A portable instrument of 1.4 kg stands on four of these, on benches, van floors and wet ground.

- It fits over a round spigot under the plastic base: 10 mm diameter at the root, 9.8 mm at the tip, 5.2 mm long, hollow, with a 7 mm bore.
- A tripod boss reaches 5.4 mm below the base's underside. It must stay at least 2 mm off the floor.
- Nothing else stands within 11 mm of the spigot's axis.
- It must not slip or mark a table, and it must stay on when the instrument is dragged.
- One foot may take the whole weight, 14 N, and the first blow of a 0.76 m fall.
- Use from -10 to 50 °C, outdoors.
- 12,000 a year.

The foot has to grip, cushion and lift the base at least 7.4 mm. I make it 8.2 mm high, which leaves 2.8 mm under the tripod boss.

EPDM rubber stands weather and cold, and a plain round shape compression-moulds in a simple two-part tool. The bore follows the spigot's taper but is about 0.02 mm smaller in radius. That is 0.04 mm in diameter, and a moulded rubber bore of this size varies by 0.15 mm or more either way, so some feet will sit loose: the spigot only centres the foot, which must be weighted down on the upturned base until the glue sets. Below the spigot lie 3 mm of solid rubber to take a blow.

The outside widens from 15 mm at the floor to 18.4 mm at the base. The wide end gives a glue ring about 4 mm broad, which resists being peeled off when the instrument is dragged, and the slope lets the foot out of the mould. Under 14 N the sole carries only 0.08 MPa, so it hardly sinks.

CAD program (OpenSCAD, mm):

```openscad
// Foot.

$fn = 96;

BASE_LOW = 8.2;

// A solid of revolution about z, from (radius, z) corners.
rotate_extrude()
    polygon([
        [0, 0],
        [7.5, 0],
        [9.2, BASE_LOW],
        [4.98, BASE_LOW],
        [4.89, 3],
        [0, 3]
    ]);
```
